The links of our robot's arms, and one post in its column, are aluminium tubes that push onto round spigots. We need a part that locks tube to spigot and lets go again for service.

Measured from the tube's end: the tube is 44.45 mm outside with a 1.6 mm wall, and is slit lengthwise for 28 mm, or 21 mm in the shortest tubes, 1.6 mm wide. The spigot inside is 41.1 mm across and 20 mm long. Opposite the slit, 10 mm from the end, an M3 screw passes through the tube into the spigot to fix the angle; your part sits over that spot and must let it through. The joint passes up to 24 N m of twist, in both directions. Leads and a cover lie close by, so stay within 38 mm of the tube's axis. One hex key from the side has to be enough. That makes 200 a year.

At 200 a year a flat profile is the simplest answer: a slit collar, laser-cut from 12.7 mm 6061 plate, slit included, and then drilled in a jig.

The bore is 44.55 mm, 0.1 over the tube. Centred 10 mm from the tube's end, the 12.7 mm width lies wholly over the 20 mm spigot. The ring is 2.5 mm thick, so that it bends onto the tube.

Two lugs, 7 mm each with a 2 mm slit between them, take one M4 screw 28 mm from the axis. The near lug is drilled clear and the far one tapped, so there is no loose nut. At a friction of 0.15, holding 24 N m needs 24 / (2π × 0.15 × 0.0206) = 1.2 kN of pull, which an M4 screw gives; the grip is still to be tested.

A 3.4 mm hole opposite the slit passes the M3 screw. Lugs and screw head stay within 34 mm of the axis.

The part in CadQuery (millimetres):

```python
"""Tube clamp. The tube's axis is z; z = 0 is the middle of the collar's width, 10 mm from the tube's end. The slit faces +x."""

import cadquery as cq

HALF_INCH = 12.7
CLEAR = {2.5: 2.9, 3: 3.4, 4: 4.5, 5: 5.5, 6: 6.6, 8: 9}  # ISO 273, medium
TUBE_D = 44.45
CLAMP_WALL = 2.5
CLAMP_LUG = (32.5, 16)
CLAMP_SLIT = 2
CLAMP_SCREW_X = 28
CLAMP_D = TUBE_D + 0.1 + 2 * CLAMP_WALL

reach, width = CLAMP_LUG
lug = (
    cq.Workplane("XY")
    .box(reach, width, HALF_INCH, centered=(False, True, True))
    .edges("|Z and >X")
    .fillet(1)
)
bore = cq.Workplane("XY").circle(CLAMP_D / 2 - CLAMP_WALL).extrude(HALF_INCH, both=True)
slit = cq.Workplane("XY").box(2 * reach, CLAMP_SLIT, 2 * HALF_INCH, centered=(False, True, True))

# The clamp screw: clearance on the +y side of the slit, 4 mm on the other
screw = cq.Workplane("XZ", origin=(CLAMP_SCREW_X, 0, 0))
clearance_hole = screw.circle(CLEAR[4] / 2).extrude(-width / 2)
far_hole = screw.circle(4 / 2).extrude(width / 2)

# Opposite the slit, the screw that clocks the tube on a spigot
keeper_hole = cq.Workplane("YZ").circle(CLEAR[3] / 2).extrude(-CLAMP_D)

clamp = (
    cq.Workplane("XY")
    .circle(CLAMP_D / 2)
    .extrude(HALF_INCH / 2, both=True)
    .union(lug)
    .cut(bore)
    .cut(slit)
    .cut(clearance_hole)
    .cut(far_hole)
    .cut(keeper_hole)
)

result = clamp
```
